Please design the top half of a sealed float for a pond skimmer. Each machine has three, so 36,000 a year.

Heights are from the joint with the lower half, distances from the machine's vertical axis. The lower half is of PP, with a wall of 2.5 mm. Its outline at the joint:
- a nose of radius 22, reaching 256 out
- two hollow sides of radius 810, about lines 924 from the axis, 60° to either side of the nose
- a hollow root of radius 130.2, about a line 21 from the axis

The machine's tub stands behind the root. Its rim is at height 17, with a corner radius of 130 about the same line, and the cap must clear it. Still water stands 7 above the joint, and 5 below it when the pump runs. The cap gives the reserve of lift when a float is pushed under. It lives outdoors, and rain and leaves shouldn't lie on it.

Still water covers the joint, so it has to be as tight as the wall itself. I make the cap of black PP with a UV stabiliser, as plain PP turns brittle in the sun, and weld it to the lower half on a hot plate. Its edge is moulded 0.8 mm higher than needed; that melts into a bead inside and another in a groove 0.5 mm deep outside, where it doesn't stand proud.

The top is crowned both ways: an arch of 115 mm radius across, and a fall along a 900 mm radius toward the nose. Water runs off it. It stands about 32 mm over the joint at the root and 18 mm at the nose, so most of the reserve lift is at the broad end.

The wall is 2.5 mm thick, or 2 mm at the groove, the sides have 0.7° of draft and the upper edges a 3.5 mm radius. There is no undercut, so a mould of two plain halves makes it.

The model, in build123d:

```python
"""Float cap, drawn as welded. As moulded, it has a melt rib in place of the beads.

The joint with the lower half is at z = 326, the machine's axis is the z axis, and the nose points to +y.
"""

import math
from build123d import *

DRAFT = 0.6                     # ribs and bores
SEAM = 326                      # float cap on float shell
SIDE_MID = 114
SIDE_R = 810
CORNER_Y = 21
CORNER_R = 130
FLOAT_WALL, FLOAT_GAP = 2.5, 0.2
TIP_R = 22
CROWN_R, RIDGE_R, RIDGE_Y, RIDGE_Z = 115, 900, 89, 360      # the top is part of a torus
CAP_EDGE_R = 3.5
ROOT_LAND = 1
CAP_DRAFT = 0.7
SEAM_GROOVE, SEAM_GROOVE_H = 0.5, 0.8       # in each half; the weld's outer bead half fills it
MELT, BEAD_W, BEAD_H = 0.8, 1.2, 1.2        # hot-plate butt weld: what each half is moulded higher by, and the beads that this becomes


def tan(degrees):
    return math.tan(math.radians(degrees))


def spun(point, degrees):
    """A point of the plan, turned about the middle."""
    return tuple(Vector(*point).rotate(Axis.Z, degrees))[:2]


def rib(x0, x1, y0, y1, root, tip, draft=DRAFT):
    """An upright block of these sizes at its tip, which grows by its draft toward its root."""
    with BuildPart() as block:
        for z, grow in ((root, 2 * abs(tip - root) * tan(draft)), (tip, 0)):
            with BuildSketch(Plane.XY.offset(z)):
                with Locations(((x0 + x1) / 2, (y0 + y1) / 2)):
                    Rectangle(abs(x1 - x0) + grow, abs(y1 - y0) + grow)
        loft(ruled=True)
    return block.part


SIDE_CENTRE = Vector(*spun((SIDE_MID + SIDE_R, 0), 30))


def chine(side_r, corner_r):
    """Where the rear corner's arc meets the arc of the side on its right."""
    middle = Vector(0, CORNER_Y)
    way = SIDE_CENTRE - middle
    foot = (corner_r**2 - side_r**2 + way.length**2) / (2 * way.length)
    return tuple(middle + way.normalized() * foot + way.normalized().rotate(Axis.Z, 90) * math.sqrt(corner_r**2 - foot**2))[:2]


def float_plan(z, side, tip_r, root, land=ROOT_LAND):
    """A float's outline: its sides that far inside the rim's arcs, its hollow root that far outside the corner's."""
    side_r, root_r = SIDE_R + side, CORNER_R + root
    x, y = chine(side_r, root_r)
    nose = Vector(0, SIDE_CENTRE.Y - math.sqrt((side_r + tip_r) ** 2 - SIDE_CENTRE.X**2))
    touch = nose + (SIDE_CENTRE - nose).normalized() * tip_r
    with BuildSketch(Plane.XY.offset(z)) as plan:
        with BuildLine():
            ThreePointArc((-x, y), (0, CORNER_Y + root_r), (x, y))
            RadiusArc((x, y), touch, side_r)
            ThreePointArc(touch, (0, nose.Y + tip_r), (-touch.X, touch.Y))
            RadiusArc((-touch.X, touch.Y), (-x, y), side_r)
        make_face()
        if land:
            Rectangle(2 * (x - land), 600, mode=Mode.INTERSECT)
    return plan.sketch


def seam_plan(inset, z=SEAM, land=ROOT_LAND):
    return float_plan(z, inset, TIP_R - inset, FLOAT_GAP + inset, land)


def cap_form(inset):
    """The crowned cap, solid, that far inside its skin."""
    with BuildPart() as crown:
        with BuildSketch(Plane.XZ.offset(-RIDGE_Y)):
            with BuildLine():
                arch = CenterArc((0, RIDGE_Z - CROWN_R), CROWN_R - inset, 20, 140)
                Line(arch @ 0, arch @ 1)
            make_face()
        revolve(axis=Axis((0, RIDGE_Y, RIDGE_Z - RIDGE_R), (-1, 0, 0)), revolution_arc=13)
    with BuildPart() as form:
        extrude(seam_plan(inset, SEAM - inset, 0), 45, taper=CAP_DRAFT)
        add(crown.part, mode=Mode.INTERSECT)
        fillet(form.faces().filter_by(GeomType.TORUS)[0].edges(), CAP_EDGE_R - inset)
        half = form.part.bounding_box().max.X - ROOT_LAND - 45 * tan(2)
        add(rib(-half, half, 100, 300, SEAM - inset, SEAM - inset + 45, 2), mode=Mode.INTERSECT)
    return form.part


def weld_beads(way):
    """One half's share of the weld, up or down from the seam: a bead in its groove and a larger one inside."""
    with BuildPart() as beads:
        extrude(seam_plan(SEAM_GROOVE / 2), SEAM_GROOVE_H, dir=(0, 0, way))
        extrude(seam_plan(FLOAT_WALL / 2), BEAD_H, dir=(0, 0, way))
        extrude(seam_plan(FLOAT_WALL + BEAD_W), BEAD_H, dir=(0, 0, way), mode=Mode.SUBTRACT)
    return beads.part


welded = True

foot = SEAM if welded else SEAM - MELT
with BuildPart() as cap:
    add(cap_form(0))
    split(bisect_by=Plane.XY.offset(SEAM + SEAM_GROOVE_H))
    extrude(seam_plan(SEAM_GROOVE, foot), SEAM + SEAM_GROOVE_H - foot)
    add(cap_form(FLOAT_WALL), mode=Mode.SUBTRACT)
    if welded:
        add(weld_beads(1))

result = cap.part
```
